Two angular contact bearings, 35 x 62 x 14 mm, carry the front of a 25,000 rpm milling spindle back to back. Their inner rings need to be held apart on the shaft, so that the pair resists tilting better than two bearings side by side.

- The journal is ground to 35.007 mm.
- The inner rings are 44 mm across, with 0.8 mm chamfers at the bore.
- A nut clamps the whole stack with up to 10 kN.
- A stationary ring with a 56 mm bore surrounds the gap. It is ground 0.02 mm shorter than this part, which takes back the squeeze that the inner rings' tight fit on the journal adds and keeps the pair's preload light, so length and squareness count in microns.
- Up to 10 mm of shaft is free between the bearings.
- 200 a year.

Preload depends on the length of this ring, so it is kept to the plainest shape that can be turned and then ground on both faces: a tube without holes or steps, in 42CrMo4.

At 8 mm long it moves the bearing centres from 14 to 22 mm apart. The bore of 35.012 mm has 0.005 mm of play on the journal: it slides on by hand, yet sits too closely to upset the balance.

The outside is 41 mm. That stays within the 44 mm inner rings, so the ring touches only what turns, and it leaves 7.5 mm to the stationary ring. The section is 357 mm², and 10 kN presses it with 28 MPa. It shortens by about 0.001 mm, small beside the 0.02 mm that keeps the preload light.

The model, in OpenSCAD:

```openscad
// Inner spacer.

$fn = 180;

FRONT_FIT = 0.007;
SNUG = 0.005;
FRONT_BORE = 35;
SPACER_L = 8;
INNER_SHOULDER = 41;
JOURNAL_D = FRONT_BORE + FRONT_FIT;
SPACER_BORE = JOURNAL_D + SNUG;

eps = 0.01;

module ring(inner, outer, z, length) {
    translate([0, 0, z])
        difference() {
            cylinder(d = outer, h = length);
            translate([0, 0, -eps])
                cylinder(d = inner, h = length + 2 * eps);
        }
}

ring(SPACER_BORE, INNER_SHOULDER, 0, SPACER_L);
```
